- Links a cylinder's rod to a cross pin under a moving platform.
- Datum: the pin's axis; distances run down toward the rod.
- Pin: Ø15.98, with a head and a screwed cap that clamp the outer faces. Its shank is 57.9 mm long and must be 0.1 mm short. A Ø2 × 6 mm dowel, 10 mm below the axis in either outer face, stands out 2.5 mm to stop it turning.
- On the pin sits a knuckle, 26.6 mm over its bushes and 20 mm in radius. Its Ø25 neck leaves square to the pin, and swings up to 41° toward the rod from level.
- Rod: Ø35, end face at 50 mm. It has a 28 mm bore 11 mm deep, then M27 × 1.5 to 22 mm. An M4 set screw sits 5 mm below its face.
- Load 4.1 kN, both ways. 360 a year.

The fork must hold the pin square and never work loose from the rod, so ears and stud are one piece of C45, milled from flat bar with the stub turned.

- **Ears:** 58 mm overall with a 27 mm gap, which leaves 0.4 mm of play and two ears of 15.5 mm. The pin hole is reamed before the gap is cut, so both ears line up.
- **Gap floor:** 35 mm below the pin. With the neck swung 41°, the floor's edge clears it by 0.8 mm; a floor 2 mm higher would touch. That leaves a 15 mm thick bridge.
- **Stud:** a Ø27.96 pilot centres it, and M27 × 1.5 pulls the bridge onto the rod's end. A groove, Ø24 and 5 mm wide, takes the set screw's tip without harming the pilot. Stress there is 4,100 / 452 = 9 MPa. A round groove alone does not stop the stud from unscrewing, so it is tightened against the rod's end, and both it and the set screw go in with medium-strength threadlocker.
- **Dowels:** a blind 2 mm hole in each ear, 3.5 mm to the dowel's seat, so the pin can go in from either side.

CAD program (CadQuery, mm):

```python
"""Rod fork."""

import math
import cadquery as cq

RELIEF = 3
LEAD_IN = 0.5
SLIP = 0.04
FORK_GAP = 27
UPPER_R = 20
UPPER_FORK_W = 58
PIN_D = 16
KEEPER_D = 2
KEEPER_AT = 10
KEEPER_SUNK = 3.5
ROD_LOCK = 5
STUD_PILOT, STUD_PILOT_L, STUD_THREAD, STUD_L = 28, 10, 27, 22  # the fork's own stud is screwed into the rod, which a split clamp holds meanwhile
FORK_DROP, FORK_FLOOR, FORK_ROUND = 50, 35, 5
STUD_END, STUD_PILOT_Z, STUD_LOCK_Z = -FORK_DROP - STUD_L, -FORK_DROP - STUD_PILOT_L, -FORK_DROP - ROD_LOCK  # from the upper pin
STUD_GROOVE = (STUD_PILOT - 4, STUD_LOCK_Z - 2.5, STUD_LOCK_Z + 2.5)  # root, from, to: it takes the tip of the set screw, which then lies under the rod's face
STUD_RELIEF = (STUD_THREAD - 2.3, STUD_PILOT_Z - RELIEF, STUD_PILOT_Z)
STUD_OUT = [(0, STUD_END), (STUD_THREAD - 2, STUD_END), (STUD_THREAD, STUD_END + 1), (STUD_THREAD, STUD_RELIEF[1]),
            *[(STUD_RELIEF[0], z) for z in STUD_RELIEF[1:]], (STUD_PILOT - SLIP, STUD_PILOT_Z),
            (STUD_PILOT - SLIP, STUD_GROOVE[1]), *[(STUD_GROOVE[0], z) for z in STUD_GROOVE[1:]],
            (STUD_PILOT - SLIP, STUD_GROOVE[2]), (STUD_PILOT - SLIP, -FORK_DROP), (0, -FORK_DROP)]


def turned(outline):
    """A solid of revolution about Z, from its half section as (diameter, height)."""
    points = [(d / 2, z) for d, z in outline]
    return cq.Workplane("XZ").polyline(points).close().revolve(360, (0, 0), (0, 1))


def cutter(*steps):
    """A stepped hole that goes down from z = 0: (diameter, depth) for each step; it ends in the drill's cone."""
    outline, top = [(0, 0)], 0
    for d, depth in steps:
        outline += [(d, -top), (d, -depth)]
        top = depth
    tip = -top - steps[-1][0] / 2 * math.tan(math.radians(20))
    return turned([*outline, (0, tip)])


def ear_outline(r, reach):
    """Round about the pin, and straight from there to the height reach."""
    return (
        cq.Workplane("XZ")
        .moveTo(-r, reach)
        .lineTo(r, reach)
        .lineTo(r, 0)
        .threePointArc((0, r), (-r, 0))
        .close()
    )


def pin_hole(d, width):
    """Right through, with a lead-in at both mouths."""
    r, y = d / 2, width / 2
    return (
        cq.Workplane("XY")
        .polyline([(0, -y), (r + LEAD_IN, -y), (r, -y + LEAD_IN), (r, y - LEAD_IN), (r + LEAD_IN, y), (0, y)])
        .close()
        .revolve(360, (0, 0), (0, 1))
    )


def keeper_hole(width, z, s):
    """One in each ear, as the pins go in from the left and from the right."""
    return (
        cutter((KEEPER_D, KEEPER_SUNK), (KEEPER_D - 0.1, KEEPER_SUNK + 1))
        .rotate((0, 0, 0), (1, 0, 0), -90 * s)
        .translate((0, s * width / 2, z))
    )


result = (
    ear_outline(UPPER_R, -FORK_DROP)
    .extrude(UPPER_FORK_W / 2, both=True)
    .edges("|X and <Z")
    .fillet(FORK_ROUND)
    .cut(cq.Workplane("XY").box(2 * UPPER_R, FORK_GAP, 2 * FORK_FLOOR))
    .cut(pin_hole(PIN_D, UPPER_FORK_W))
    .cut(keeper_hole(UPPER_FORK_W, -KEEPER_AT, -1))
    .cut(keeper_hole(UPPER_FORK_W, -KEEPER_AT, 1))
    .union(turned(STUD_OUT))
)
```
